- Keeps the inner rings of two motor bearings apart, so that neither pressing the shaft in nor clamping the rings loads the balls.
- Bearings: 12 mm bore, inner ring 17.1 mm outside, with shields beyond that. The facing sides are 42.5 mm apart.
- Around it: a fixed sleeve between the outer rings, 24 mm inside and of the same length.
- Through it: a shaft, 12.006 mm at its largest here, that enters last and blind. Its tip has a 1.2 mm chamfer.
- Clamp: up to 9 kN along the axis.
- It turns with the shaft at up to 8,700 rpm. 48 a year.

Length is what matters: the spacer is faced as a pair with the outer sleeve, to 42.5 mm, so that the clamp, which grips only the inner rings and this spacer, closes without preloading the balls.

The ends are 16 mm across, to press on the 17.1 mm inner rings and touch nothing else. With a 12.1 mm bore they leave 86 mm² of metal, and 9 kN gives 105 MPa, under half of what 6061-T6 bears.

A straight 16 mm tube could drop 4 mm off centre in the sleeve before the shaft arrives, and the shaft would hit its end. So 4 mm from each end it widens at 45° to a 22 mm belly. That holds it within 1 mm of the axis, and the shaft's 1.2 mm chamfer finds the bore.

It is turned and bored from bar, the same both ways up.

The model, in build123d:

```python
"""Inner spacer. Between the inner rings, faced as a pair with the outer spacer: it takes the press and the clamp past the balls. Its belly keeps it near the axis until the shaft is in."""

from build123d import *

BEARING_BORE = 12
BEARING_WIDTH = 8
BEARING_Z = (6.5, 57)
SHOULDER_D = 16
SPACER_D, SPACER_NECK = 22, 4
SPACER_LENGTH = BEARING_Z[1] - BEARING_Z[0] - BEARING_WIDTH
SPACER_BORE = BEARING_BORE + 0.1
SPACER_END = [(SHOULDER_D / 2, 0), (SHOULDER_D / 2, SPACER_NECK), (SPACER_D / 2, SPACER_NECK + (SPACER_D - SHOULDER_D) / 2)]
profile = [(SPACER_BORE / 2, 0), *SPACER_END, *((r, SPACER_LENGTH - z) for r, z in SPACER_END[::-1]), (SPACER_BORE / 2, SPACER_LENGTH)]

with BuildPart() as piece:
    with BuildSketch(Plane.XZ):
        Polygon(*profile, align=None)
    revolve(axis=Axis.Z)

result = piece.part
```
